A connector plate closes the back of a robot's base against a soft foam gasket. Screwed down freely, it would crush the foam at the corners and bow. One of these sits at each corner screw and sets the gap.
- Screw: M6.
- Foam: 5 mm thick, to be squeezed by 30 to 40%.
- Hole in the foam at each screw: 9.5 mm.
- It must stay in the foam while the fitter offers up the plate.
- It takes the screw's full clamping force, between a painted steel plate and a milled iron face.
- Damp can reach it.
- 1,200 a year.

The height does the work: 3.2 mm squeezes the 5 mm foam by 36%, the middle of the range, however hard the screw is tightened.

The bore of 6.6 clears an M6 screw. The outside is 10, half a millimetre more than the foam's hole, so the foam grips the spacer during assembly.

That leaves a steel ring of 44 mm², which sees 23 MPa for each kilonewton of screw force. A plastic ring this narrow would creep and let the screw go slack. C45 turned from bar holds its height, and zinc plating keeps off rust.

CAD program (OpenSCAD, mm):

```openscad
// Gasket spacer.

$fn = 96;

CLEAR_6 = 6.6;
REAR_GAP = 3.2;
REAR_SPACER_D = 10;

module ring(r0, r1, z0, z1) {
    translate([0, 0, z0])
        linear_extrude(z1 - z0)
            difference() {
                circle(r1);
                circle(r0);
            }
}

// Sticks in a corner of the rear gasket, and takes the force of the screw.
module gasket_spacer() {
    ring(CLEAR_6 / 2, REAR_SPACER_D / 2, 0, REAR_GAP);
}

gasket_spacer();
```
